First reduction gear of a small servo, next to the motor. Datum: axis and underside, in mm.

1. It turns on a fixed ⌀1.2 pin, which is pushed down through it in assembly. A ⌀3.1 boss supports it at 0, above a deck at -0.2. Another gear rests on it at 2.8.
2. The motor's pinion has 8 teeth, module 0.3, 20 degrees, shift +0.4, at 7.2 centres, from -0.5 to 1.3. Reduce five times.
3. It drives a 41-tooth wheel, module 0.28, 20 degrees, shift -0.34, on the same centres, from 1.25 to 2.45. Reduce 4.1 times.
4. A ⌀3.6 boss on the motor's axis overhangs it from 1.7 up, so it is slipped in tilted before the pin.
5. Room round it: ⌀12.6.
6. It runs greased at 4,000 rpm and carries 11 mN m at stall.

200,000 are needed each year.

At 4,000 rpm this gear has to run true, and its load is light. PA6-GF30 is strong enough and runs quietly, and moulding forms both tooth rows and the bore in one tool half.

The wheel has 40 teeth and is ⌀12.4 over the tips. Its face is only 0.9, which is plenty for a tooth force near 2 N and keeps it thin enough to slip under the overhanging boss. The pinion above has 10 teeth. A shift of +0.55 thickens their roots and leaves 0.59 of wall round the bore.

The bore is ⌀1.23, with a flare at the top where the pin comes in. Three gates feed the wheel from below so that it shrinks round. Their pockets are 0.35 deep and lie outside the supporting boss, so no scar can rub.

The model, in build123d:

```python
"""First gear. Low on the middle pin, wheel down"""

import math
from collections import namedtuple
from build123d import *

DRAFT = 0.5
LEAD_IN = 0.3
Stage = namedtuple("Stage", "module pinion wheel pressure_angle shift centres")
PIN_CENTRES = 7.2
STAGE_1 = Stage(0.3, 8, 40, 20, 0.4, PIN_CENTRES)
STAGE_2 = Stage(0.28, 10, 41, 20, 0.55, PIN_CENTRES)
PINION_ADDENDUM, WHEEL_ADDENDUM, THINNING = 0.9, 1, 0.04  # in modules
RUN_PLAY = 0.03  # gear bores, moulded on ground cores to 0.01; with the teeth, under 2 degrees of play at the servo's output
FACE_GAP = 0.35
FIRST_FACE = 0.9
SECOND_FACE = 1.2
FIRST_Z = 18.6
BORE_FLARE = 0.2
SECOND_Z = FIRST_Z + FIRST_FACE + FACE_GAP
THIRD_Z = OUTPUT_Z = SECOND_Z + SECOND_FACE + FACE_GAP
GATES = 3
GATE_POCKET_D = 1.2
GATE_POCKET_H = 0.35
FIRST_GATE_R = 2.25
FIRST_H = THIRD_Z - FIRST_Z
MIDDLE_PIN_D = 1.2
TO_MOTOR = 180
ON_BASE = (Align.CENTER, Align.CENTER, Align.MIN)


def lean(height, angle=DRAFT):
    """How far a drafted wall moves over this height."""
    return height * math.tan(math.radians(angle))


def polar(radius, angle):
    return radius * math.cos(angle), radius * math.sin(angle)


def level(z, x=0, y=0):
    return Plane(origin=(x, y, z))


def count_and_shift(stage, pinion):
    if pinion:
        return stage.pinion, stage.shift
    return stage.wheel, stage.centres / stage.module - (stage.pinion + stage.wheel) / 2 - stage.shift


def tip_radius(stage, pinion=False):
    count, shift = count_and_shift(stage, pinion)
    return stage.module * (count / 2 + shift + (PINION_ADDENDUM if pinion else WHEEL_ADDENDUM))


def root_blend(base, root, half_gap):
    """The involute's roll angle at which a full-round root runs into it without a corner; half_gap is an angle on the base circle."""
    radius = base - root
    for _ in range(20):
        roll = math.sqrt(max(((root + radius) / base) ** 2 - 1, 0))
        radius = base * (half_gap + roll - math.atan(roll))
    return roll - radius / base


def teeth(stage, z, mate, pinion=False):
    """Involute teeth with round roots; a pinion's flanks run down to its base circle.
    Toward its mate, at that angle from x, a wheel has a tooth and a pinion a gap."""
    module = stage.module
    count, shift = count_and_shift(stage, pinion)
    pressure, pitch = math.radians(stage.pressure_angle), 2 * math.pi / count
    base = module * count / 2 * math.cos(pressure)
    tip, root = tip_radius(stage, pinion), module * (count / 2 + shift - 1.25)
    half_at_base = (math.pi / 2 + 2 * shift * math.tan(pressure) - THINNING) / count + math.tan(pressure) - pressure
    first = 0 if pinion else root_blend(base, root, pitch / 2 - half_at_base)
    foot, last = base * math.hypot(1, first), math.sqrt((tip / base) ** 2 - 1)
    rolls = [first + (last - first) * k / 4 for k in range(5)]
    flank = [(base * math.hypot(1, t), half_at_base - t + math.atan(t)) for t in rolls]
    rising, falling = ([polar(r, way * half) for r, half in flank] for way in (-1, 1))
    with BuildLine() as tooth:
        Spline(*rising)
        ThreePointArc(rising[-1], (tip, 0), falling[-1])
        Spline(*falling)
        ThreePointArc(falling[0], polar(root, pitch / 2), polar(foot, pitch - flank[0][1]))
    places = [Rot(0, 0, mate + 360 / count * (k + 0.5 * pinion)) for k in range(count)]
    with BuildSketch(level(z)) as outline:
        make_face([place * edge for place in places for edge in tooth.edges()])
    return outline.sketch


def gear_bore(pin_d, mouth, end):
    """The running bore of a compound gear, with a lead-in at the mouth that the pin enters"""
    r, way = (pin_d + RUN_PLAY) / 2, math.copysign(1, end - mouth)
    with BuildPart() as bore:
        with BuildSketch(Plane.XZ):
            Polygon((0, mouth), (r + BORE_FLARE, mouth), (r, mouth + way * LEAD_IN), (r, end), (0, end), align=None)
        revolve(axis=Axis.Z)
    return bore.part


def gate_pockets(radius):
    """A ring of pockets under a wheel, which keep the scars of its gates clear of what it runs over"""
    with BuildPart() as pockets:
        with PolarLocations(radius, GATES):
            Cone(GATE_POCKET_D / 2, GATE_POCKET_D / 2 - lean(GATE_POCKET_H, 30), GATE_POCKET_H, align=ON_BASE)
    return pockets.part


with BuildPart() as gear:
    extrude(teeth(STAGE_1, 0, TO_MOTOR), FIRST_FACE)
    extrude(teeth(STAGE_2, FIRST_FACE, TO_MOTOR, pinion=True), FIRST_H - FIRST_FACE)
    add(gear_bore(MIDDLE_PIN_D, FIRST_H, 0), mode=Mode.SUBTRACT)
    add(gate_pockets(FIRST_GATE_R), mode=Mode.SUBTRACT)

result = gear.part
```
